At each corner of a coaxial drone, two 20 mm square tubes run inward from the rotor axis at right angles, their ends 34.5 mm from it; this piece joins them on their upper or lower faces and carries one motor of 40 mm base diameter, with 23 N of thrust and 0.53 N m of torque. Measured from the rotor axis, M3 bolts pass each tube at 42 and 60 mm, the motor takes four M3 screws on a 25 mm circle at 45 degrees to the tubes, and two 6 mm spacers to the opposite piece stand at 33 and 45 mm on the outward diagonal. The shaft's clip needs free room at the centre, and three 3 mm leads leave the motor 12 mm out, toward one tube or the other depending on the corner. Four corners, above and below, make 24 pieces a year.

The leads go to a different tube at alternate corners, so I make the plate symmetric about its diagonal: one shape then serves all eight places. It is laser-cut from 2 mm 6061-T6, deburred and anodised.

Two arms as wide as the tubes reach 66 mm out, past the second bolts, with a gusset across the inner corner. The thrust lifts an upper plate off its tubes, so an arm bends most at the first bolt, where the hole leaves 16.6 mm of its width. If one arm carried all the thrust, the stress there would be 23 × 42 / 11.1 = 87 MPa, against a yield of 240.

A disc of 22 mm radius backs the motor, and a 13 mm tongue reaches the spacers. The L-shaped opening is 10 mm wide and runs 19 mm toward each tube. It clears the shaft's clip and lets the leads out either way, and still leaves at least 2.1 mm beside each motor screw hole.

The model, in FreeCAD:

```python
"""Motor plate. The tubes run away along -x and -y; the plate is symmetric about the diagonal, so one shape serves all eight places."""

import math
import FreeCAD as App
import Part
from FreeCAD import Vector

M3_CLEAR = 3.4
PLATE = 2
INSIDE_R = 3  # corners of the opening
BEAM = 20
CORNER_BOLTS = (42, 60)  # from a rotor's axis
MOTOR_PLATE_R, MOTOR_PLATE_REACH, GUSSET, TONGUE = 22, 66, 34, 13
SPACERS = (33, 45)
PHASE_WAY = (19, 10)
MOTOR_PCD = 25


def polar(radius, angle):
    return Vector(radius * math.cos(math.radians(angle)), radius * math.sin(math.radians(angle)), 0)


def upright(shape):
    """The edges of a plate that run through its thickness."""
    return [e for e in shape.Edges if e.BoundBox.ZLength > PLATE / 2]


MOTOR_HOLES = [polar(MOTOR_PCD / 2, 45 + 90 * k) for k in range(4)]

edge = BEAM / 2
neck = math.sqrt(MOTOR_PLATE_R**2 - edge**2)  # where the disc meets the arms
root = math.degrees(math.asin(TONGUE / 2 / MOTOR_PLATE_R))  # where the disc meets the tongue
tip_r = math.hypot(SPACERS[1], TONGUE / 2)
tip = math.degrees(math.atan2(TONGUE / 2, SPACERS[1]))

disc_and_tongue = [
    Part.Arc(Vector(edge, -neck, 0), polar(MOTOR_PLATE_R, 0), polar(MOTOR_PLATE_R, 45 - root)).toShape(),
    Part.LineSegment(polar(MOTOR_PLATE_R, 45 - root), polar(tip_r, 45 - tip)).toShape(),
    Part.Arc(polar(tip_r, 45 - tip), polar(SPACERS[1] + TONGUE / 2, 45), polar(tip_r, 45 + tip)).toShape(),
    Part.LineSegment(polar(tip_r, 45 + tip), polar(MOTOR_PLATE_R, 45 + root)).toShape(),
    Part.Arc(polar(MOTOR_PLATE_R, 45 + root), polar(MOTOR_PLATE_R, 90), Vector(-neck, edge, 0)).toShape(),
]
arms = Part.makePolygon([
    Vector(-neck, edge, 0),
    Vector(-MOTOR_PLATE_REACH, edge, 0),
    Vector(-MOTOR_PLATE_REACH, -edge, 0),
    Vector(-GUSSET, -edge, 0),
    Vector(-edge, -GUSSET, 0),
    Vector(-edge, -MOTOR_PLATE_REACH, 0),
    Vector(edge, -MOTOR_PLATE_REACH, 0),
    Vector(edge, -neck, 0),
])
plan = Part.Wire(disc_and_tongue + arms.Edges)
plate = Part.Face(plan).extrude(Vector(0, 0, PLATE))

# every corner, but not where the tongue's sides run into its round end
corners = [e for e in upright(plate) if min(e.CenterOfMass.x, e.CenterOfMass.y) < MOTOR_PLATE_R]
plate = plate.makeFillet(4, corners)

# clears the shaft's clip, and the leads toward either tube
reach, half = PHASE_WAY[0], PHASE_WAY[1] / 2
opening = Part.Face(Part.makePolygon([
    Vector(half, half, 0),
    Vector(-reach, half, 0),
    Vector(-reach, -half, 0),
    Vector(-half, -half, 0),
    Vector(-half, -reach, 0),
    Vector(half, -reach, 0),
    Vector(half, half, 0),
])).extrude(Vector(0, 0, PLATE))
inner = Vector(-half, -half, PLATE / 2)  # stays sharp
opening = opening.makeFillet(INSIDE_R, [e for e in upright(opening) if (e.CenterOfMass - inner).Length > 1])

places = MOTOR_HOLES + [polar(r, 45) for r in SPACERS] + [polar(r, a) for r in CORNER_BOLTS for a in (180, 270)]
holes = [Part.makeCylinder(M3_CLEAR / 2, PLATE, p) for p in places]

result = plate.cut([opening] + holes)
Part.show(result)
```
